A spraying drone needs a tank for 10 litres of pesticide that also carries its battery, pump and radar. With the centre of its four seats as datum and the nose toward −y, the seats are at (±148, ±70) mm, on cones 19 to 16 mm across and 5 mm high; a 30 mm M6 hexagon spacer, 10 mm across flats, stands on each cone and is screwed from above. On top sits a tray, 171 × 239 mm over its edges, for a 166 × 228 mm, 4 kg pack, on M4 threads at (±45, ±85). The pump hangs on M4 threads at (±29, 89) and (±29, 127). The filler needs a 94 mm hole at y = −216, the outlet a 26 mm hole at y = −35, and the radar two M4 rivet nuts at x = ±40 on the nose. A clip for the radar's lead needs an M4 thread under the bottom at (26, −8). Legs, 18 mm thick and leaning 15° inward toward the top, pass outside the seats, with their axes 186 mm from the middle at seat level. 100 a year.

This is a closed hollow body with pockets on most sides, wanted 100 times a year. Rotational moulding makes it in one piece from a cheap tool, and HDPE withstands pesticide and can be welded to a neck and outlet.

The body is 334 mm wide, to stand between the legs, and 456 mm long, with a nominal 3 mm wall. The battery bay opens to the rear, so the pack comes out away from the filler, which stands on its own platform at the front. A 3 mm groove along the bay passes a strap under the tray. The pump hangs in a step under the rear, and the bottom falls toward the outlet, except over the pump, where it is level and keeps a film of liquid until the nose is tipped down.

Each seat has a conical recess with 1.5 mm of room above the cone, so the tank rests on its flat seat and not on the tip. A slot holds the spacer's flats while its screws are tightened. Blind bosses take the M4 inserts without piercing the wall. Filler, outlet and radar holes are cut afterwards in one jig, which places them better than moulding.

The model, in FreeCAD:

```python
"""Tank."""

import math
import FreeCAD as App
import Part
from FreeCAD import Vector

LEG_Y = 70
TANK_R = 8
TANK_BLEND = 4
PLATFORM_BLEND = 2
TANK_WALL = 3
TANK_CORNERS = [(124, -108, 78), (86, -138, 78), (124, 118, 78), (88, 144, 78), (100, -203, 69), (152, -146, 30), (149, 106, 30), (159, -103, 10), (159, 103, 10), (96, 160, 10),
                (95, 157, 36), (149, -142, 16), (69, -280, 56), (54, -279.5, 41), (40, -70, -68), (40, 5, -68), (60, 135, -28), (130, -100, -8), (130, 100, -8)]
TANK_BAY_Z, TANK_STEP_Z, TANK_SUMP_Z, TANK_BOLT_X, TANK_BOLT_Z = 66, -30, -76, 148, 35
TANK_VALLEY = [(79, -180, 87), (79, -204, 70), (80, -280, 61), (114, -204, 81), (78, -170, 110), (79, -290, 110), (125, -204, 110)]  # the dip on each side of the filler, grown by R5
PILOT_D = 19
PILOT_TOP_D = 16
PILOT_H = 5
SPACER_FLATS = 10
PILOT_PLAY, PILOT_ROOM = 0.3, 1.5  # round the cone, and above it, so that the tank always rests on its flat seats
FILLER_Y, FILLER_Z, FILLER_R, FILLER_HOLE = -216, 84, 70, 94
OUTLET_Y = -35
OUTLET_HOLE = 26
LEAD_CLIP_AT = (26, -8, TANK_SUMP_Z)
NOSE_TILT = 1.9
NOSE_AT = (0, -287.75, 48.5)
NOSE_SCREW_X = 40
NUT_D = 6
TRAY_SCREWS = [(x, y) for x in (-45, 45) for y in (-85, 85)]
PUMP_Y = 103
PUMP_SCREWS = [(x, y) for x in (-29, 29) for y in (-14, 24)]
X = Vector(1, 0, 0)
Y = Vector(0, 1, 0)
Z = Vector(0, 0, 1)


def hole(at, way, d, depth):
    return Part.makeCylinder(d / 2, depth, Vector(*at), way)


def turned(base_r, rim_r, top, radius):
    """Revolves a plug about Z, from z = -1 to its top, whose rim has a radius."""
    base, rim = Vector(base_r, 0, -1), Vector(rim_r, 0, top)
    points = [Vector(0, 0, top), Vector(0, 0, -1), base]
    if radius:
        down = (base - rim).normalize()
        half = down.getAngle(-X) / 2
        reach = radius / math.tan(half)
        start, end = rim + down * reach, rim - X * reach
        middle = rim + (down - X).normalize() * (radius / math.sin(half) - radius)
        wire = Part.Wire([Part.makePolygon([end] + points + [start]), Part.Arc(start, middle, end).toShape()])
    else:
        wire = Part.makePolygon(points + [rim, points[0]])
    return Part.makeSolid(Part.Face(wire).revolve(Vector(), Z, 360).Shells[0])


def convex(points, radius):
    """The convex body over these points, grown by a radius."""
    points = [Vector(*p) for p in points]
    sides = {}  # the points on each flat side, and its normal
    for i, a in enumerate(points):
        for j, b in enumerate(points[:i]):
            for c in points[:j]:
                normal = (b - a).cross(c - a)
                if normal.Length < 1e-6:
                    continue
                normal.normalize()
                heights = [(p - a).dot(normal) for p in points]
                if min(heights) > -1e-6 or max(heights) < 1e-6:
                    sides[tuple(k for k, h in enumerate(heights) if abs(h) < 1e-6)] = normal
    faces = []
    for on, normal in sides.items():
        corners = [points[k] for k in on]
        centre = sum(corners, Vector()) * (1 / len(corners))
        u = corners[0] - centre
        v = normal.cross(u)
        corners = sorted(corners, key=lambda p: math.atan2((p - centre).dot(v), (p - centre).dot(u)))
        faces.append(Part.Face(Part.makePolygon(corners + corners[:1])))
    body = Part.makeSolid(Part.makeShell(faces))
    return Part.makeSolid(body.makeOffsetShape(radius, 1e-4).Shells[0])


def faceted(corners, radius):
    """The convex body over these corners and their mirror images, grown by a radius."""
    points = {(s * x, y, z) for x, y, z in corners for s in (1, -1)}
    return convex(sorted(points), radius)


def recess(xs, ys, z, way, lean, wall):
    """A drafted hollow with corners R5, whose floor at z opens up (1) or down (-1)."""
    grow = lambda span, by: (span[0] - by, span[1] + by)
    points = [(x, y, z + way * h) for h, by in ((5, 0), (65, 60 * lean)) for x in grow(xs, by) for y in grow(ys, by)]
    return convex(points, 5 + wall)


def seams(edges, parts):
    """Those edges that lie on no edge of the parts: where the parts meet."""
    old = Part.makeCompound([e for part in parts for e in part.Edges if not e.Degenerated])
    found = []
    for e in edges:
        if e.Degenerated:
            continue
        point = e.valueAt(e.FirstParameter + 0.4 * (e.LastParameter - e.FirstParameter))
        if Part.Vertex(point).distToShape(old)[0] > 1e-3:
            found.append(e)
    return found


INSERT_D, INSERT_L = 5, 6
TANK_INSERTS = [((x, y, TANK_BAY_Z), -Z) for x, y in TRAY_SCREWS] + [((x, PUMP_Y + y, TANK_STEP_Z), Z) for x, y in PUMP_SCREWS] + [(LEAD_CLIP_AT, Z)]
TANK_BOLTS = [(sx * TANK_BOLT_X, sy * LEG_Y) for sx in (1, -1) for sy in (1, -1)]


def insert_pin(wall):
    return turned(INSERT_D / 2 + wall, INSERT_D / 2 + wall, INSERT_L + 2 + wall, wall)


def pilot_seat(wall):
    top, grown = PILOT_H + PILOT_ROOM + wall, PILOT_PLAY + 1.04 * wall
    radius = lambda z: PILOT_D / 2 + grown - z * (PILOT_D - PILOT_TOP_D) / 2 / PILOT_H
    return turned(radius(-1), radius(top), top, 0.3 + wall)


def spacer_slot(wall):
    """The slot that keeps the spacer from turning, open towards +x."""
    r = SPACER_FLATS / 2 + 0.25 + wall
    x1, x2, z = 14 - 15, 14 + 15, -10
    wire = Part.Wire([
        Part.LineSegment(Vector(x1, -r, z), Vector(x2, -r, z)).toShape(),
        Part.Arc(Vector(x2, -r, z), Vector(x2 + r, 0, z), Vector(x2, r, z)).toShape(),
        Part.LineSegment(Vector(x2, r, z), Vector(x1, r, z)).toShape(),
        Part.Arc(Vector(x1, r, z), Vector(x1 - r, 0, z), Vector(x1, -r, z)).toShape(),
    ])
    return Part.Face(wire).extrude(Z * (TANK_BOLT_Z + 12))


def tank_form(wall=0):
    """The tank's outside, or with a wall, the room within it."""
    r, top = FILLER_R - wall, FILLER_Z - wall
    arc = Part.Arc(Vector(-r, FILLER_Y, top), Vector(0, FILLER_Y - r, top), Vector(r, FILLER_Y, top)).toShape()
    sides = Part.makePolygon([Vector(r, FILLER_Y, top), Vector(r, FILLER_Y + 76, top), Vector(-r, FILLER_Y + 76, top), Vector(-r, FILLER_Y, top)])
    platform = Part.Face(Part.Wire([arc, sides])).extrude(Z * (-26 + wall))
    rim = [e for e in platform.Edges if abs(e.CenterOfMass.z - top) < 1e-3 and e.CenterOfMass.y < FILLER_Y + 70]
    platform = platform.makeFillet(6 - wall, rim)

    hollows = [recess((-86, 86), (-120, 200), TANK_BAY_Z, 1, 0.25, wall),  # battery bay
               recess((-200, 200), (-15, 15), TANK_BAY_Z + 4, 1, 0.45, wall),  # notch across its rails
               recess((-7, 7), (-117, 200), TANK_BAY_Z - 3, 1, 0.1, wall),  # way for the strap
               recess((-200, 200), (48, 200), TANK_STEP_Z, -1, 0.15, wall)]  # step for the pump
    valleys = [convex([(side * x, y, z) for x, y, z in TANK_VALLEY], 5 + wall) for side in (1, -1)]
    for x, y in TANK_BOLTS:
        out = lambda inset: sorted((x - math.copysign(inset, x), math.copysign(220, x)))
        hollows += [recess(out(9.2), (y - 9.2, y + 9.2), TANK_BOLT_Z, 1, 0.08, wall), recess(out(11), (y - 11, y + 11), 0, -1, 0.1, wall)]

    body = faceted(TANK_CORNERS, TANK_R - wall)
    form = body.fuse(platform)
    form = form.makeFillet(PLATFORM_BLEND + wall, seams(form.Edges, [body, platform]))

    hollowed = form.cut(hollows)
    upper = [e for e in hollowed.Edges if not e.Degenerated and e.CenterOfMass.z > TANK_BOLT_Z - wall - 1]
    form = hollowed.makeFillet(TANK_BLEND - wall, seams(upper, [form] + hollows))

    pin, seat, slot = insert_pin(wall), pilot_seat(wall), spacer_slot(wall)
    cuts = list(valleys)
    for at, way in TANK_INSERTS:
        cuts.append(pin.transformed(App.Placement(Vector(*at), App.Rotation(Z, way)).toMatrix()))
    for x, y in TANK_BOLTS:
        outward = App.Placement(Vector(x, y, 0), App.Rotation(Z, 0 if x > 0 else 180)).toMatrix()
        cuts += [seat.transformed(outward), slot.transformed(outward)]
    return form.cut(cuts)


NOSE = App.Placement(Vector(*NOSE_AT), App.Rotation(X, NOSE_TILT))

tank = tank_form().cut(tank_form(TANK_WALL))
holes = [hole((0, FILLER_Y, FILLER_Z), -Z, FILLER_HOLE, 2 * TANK_WALL),
         hole((0, OUTLET_Y, TANK_SUMP_Z), Z, OUTLET_HOLE, 2 * TANK_WALL)]
for side in (1, -1):
    holes.append(hole(NOSE.multVec(Vector(side * NOSE_SCREW_X, -1, 0)), NOSE.Rotation.multVec(Y), NUT_D, 2 * TANK_WALL))

result = tank.cut(holes)
Part.show(result)
```
